- Sits between a crank disc and a toy's turning leg: it fixes the leg along the shaft and holds it off the battery box.
- Datum: shaft axis and shaft end, which is flush with the crank disc's outer face.
- Shaft end: 1.8 mm pilot, 9 mm deep, for a 2.3 × 10 tapping screw with a 6 mm flange.
- Box: its side is 2 mm inboard of the shaft end, its underside 16.5 mm above the axis. The leg must clear its side by at least 4 mm.
- Two M2.5 leg bolts pass through, 13.4 mm apart.
- Two 2.2 × 8 tapping screws, 13.4 mm apart and square to the bolts, come through 3 mm of crank disc and must hold here.
- 5 N sideways on the foot, 52 mm from the axis.
- 3,000 a year.

A 3 mm sheet puts the leg 5 mm from the box, more than the 4 mm asked, so one layer of laser-cut MDF is enough.

The centre hole is 2.6 mm, smaller than the shaft. The disc therefore seats on the shaft's end, and the flanged screw clamps it there with 7 mm of its length in the pilot. That fixes the leg both inward and outward.

The bolt holes are 2.8 mm, for clearance. The other two are 1.6 mm pilots, in which the tapping screws cut their thread and hold both discs together while the leg is off. A laser would taper and char such fine holes, so they are drilled afterwards in a jig with pins in the bolt holes.

At 20 mm across, the disc leaves 1.9 mm of wood outside the bolt holes and gives the leg a broad seat against a knock on the foot.

The part in CadQuery (millimetres):

```python
"""Spacer disc. Holds the leg clear of the box. The shaft screw clamps it on the shaft's end, which locates the leg both ways."""

import cadquery as cq

SHEET = 3  # the pieces are cut free, without the bridges that keep them in the kit's sheet
M2_5_HOLE = 2.8
TAPPING_HOLE = 2.6  # clears the shaft screw
DISC_D = 20
HUB_CIRCLE = 13.4
HUB_BOLTS = [(0, HUB_CIRCLE / 2), (0, -HUB_CIRCLE / 2)]  # clamp both discs and the leg
HUB_SCREWS = [(HUB_CIRCLE / 2, 0), (-HUB_CIRCLE / 2, 0)]  # hold the discs together while the leg is off
DISC_PILOT = 1.6  # drilled, for the disc screws

result = (
    cq.Workplane("XY")
    .circle(DISC_D / 2)
    .extrude(SHEET)
    .faces(">Z")
    .workplane(origin=(0, 0, SHEET))
    .hole(TAPPING_HOLE)
    .pushPoints(HUB_BOLTS)
    .hole(M2_5_HOLE)
    .faces(">Z")
    .workplane(origin=(0, 0, SHEET))
    .pushPoints(HUB_SCREWS)
    .hole(DISC_PILOT)
)
```
